Two of these carry a thermistor's signal, a few milliamps at 5 V, from a plug inside a servo motor to its encoder. Each is held in a moulded plastic tower 12.5 mm high and about 4.3 mm thick. Measured from the tower's foot, the encoder's socket needs a 1 mm pin up to 15 mm, and the plug needs the same diameter down to 5.5 mm below; its holes are 6 mm deep.

Encoders are changed in the field, so the pin must not slide in the plastic under a push or pull of 20 N. The surroundings are warm, up to 100 °C. The yearly need is 80,000.

Currents this small do not break through an oxide film, so the contact surface has to stay clean: brass, plated with some 2 µm of nickel and then gold. Without the nickel, zinc and copper from the brass would creep through the gold in this heat and oxidise on top. The pin is 20.5 mm long and 1 mm thick throughout, apart from one collar.

Plain wire would rely on the plastic's grip alone, which relaxes with heat. The collar, 1.6 mm across and 0.8 mm thick, gives the plastic a step to hold in both directions. Its ring of 1.2 mm² takes 20 N at about 16 MPa. It lies 8 mm up, well inside the tower, with some 1.3 mm of plastic outside it.

Heading suits this: one blow on cut wire raises the collar with no waste, where turning would cut most of a thicker bar away. The encoder's end has a slim 0.4 mm lead to find its socket; the other end is cut square.

CAD program (CadQuery, mm):

```python
"""Signal pin."""

import cadquery as cq

PIN_D, PIN_TIP_H, PIN_TAIL, PIN_COLLAR, PIN_COLLAR_H = 1, 15, 5.5, (1.6, 0.8), 8


def pin_profile():
    r, (collar_d, collar_t) = PIN_D / 2, PIN_COLLAR
    return [(0, -PIN_TAIL), (r, -PIN_TAIL), (r, PIN_COLLAR_H), (collar_d / 2, PIN_COLLAR_H), (collar_d / 2, PIN_COLLAR_H + collar_t),
            (r, PIN_COLLAR_H + collar_t), (r, PIN_TIP_H - 0.4), (r - 0.2, PIN_TIP_H), (0, PIN_TIP_H)]


pin = (
    cq.Workplane("XZ")
    .polyline(pin_profile())
    .close()
    .revolve(360, (0, 0), (0, 1))
    # collar rims
    .edges("%CIRCLE")
    .edges(cq.selectors.RadiusNthSelector(-1))
    .fillet(0.2)
)

result = pin
```
